- Gives a rubber shaft seal a surface to run on, at the front of a motor.
- Datum: the front end of its seat on the shaft.
- Shaft: Ø25.01, with 12 mm free between the datum and the inner ring of a ball bearing.
- Seal: made for Ø30. Its lip touches 2.7 mm behind the datum. It is pushed on from the front, after this part is in place.
- It turns with the shaft at up to 7,200 rpm and must neither slip nor leak along its bore.
- Coolant and fine grit reach the lip.
- 20,000 a year.

The lip rubs at π x 0.030 x 120 = 11.3 m/s, with grit about, so the surface has to be hard and smooth. Bearing steel 100Cr6, turned from tube, hardened and ground inside and out, gives that without hardening the whole shaft.

The bore is 24.98, a press of 0.03 on the shaft. That carries the seal's drag and closes the leak path. The wall is 2.5 mm. The sleeve fills the full 12 mm, so it is simply pressed home against the bearing ring.

Because the seal comes on last, the front edge is a long chamfer: 0.5 mm high over 1.5 mm. It opens the lip gently and ends 1.2 mm ahead of the lip's track. Short chamfers in the bore start the sleeve on the shaft.

The part in FreeCAD (millimetres):

```python
"""Seal sleeve."""

import FreeCAD as App
import Part
from FreeCAD import Vector

SEAL_D = 30
FRONT_BEARING_Y = 12
SLEEVE_BORE, SLEEVE_L = 24.98, FRONT_BEARING_Y


def spun(corners):
    """A body of revolution about z, from corners (radius, z)."""
    points = [Vector(r, 0, z) for r, z in corners]
    face = Part.Face(Part.makePolygon(points + points[:1]))
    return face.revolve(Vector(0, 0, 0), Vector(0, 0, 1), 360)


def sleeve_profiles():
    """Corners (radius, z) of its outside and of its bore, from the front. The long chamfer leads the seal's lip on."""
    r, big, w = SLEEVE_BORE / 2, SEAL_D / 2, SLEEVE_L
    return ([(big - 0.5, 0), (big, 1.5), (big, w - 0.3), (big - 0.3, w)],
            [(r + 0.3, 0), (r, 0.3), (r, w - 0.4), (r + 0.4, w)])


outside, bore = sleeve_profiles()

result = spun(outside + bore[::-1])
Part.show(result)
```
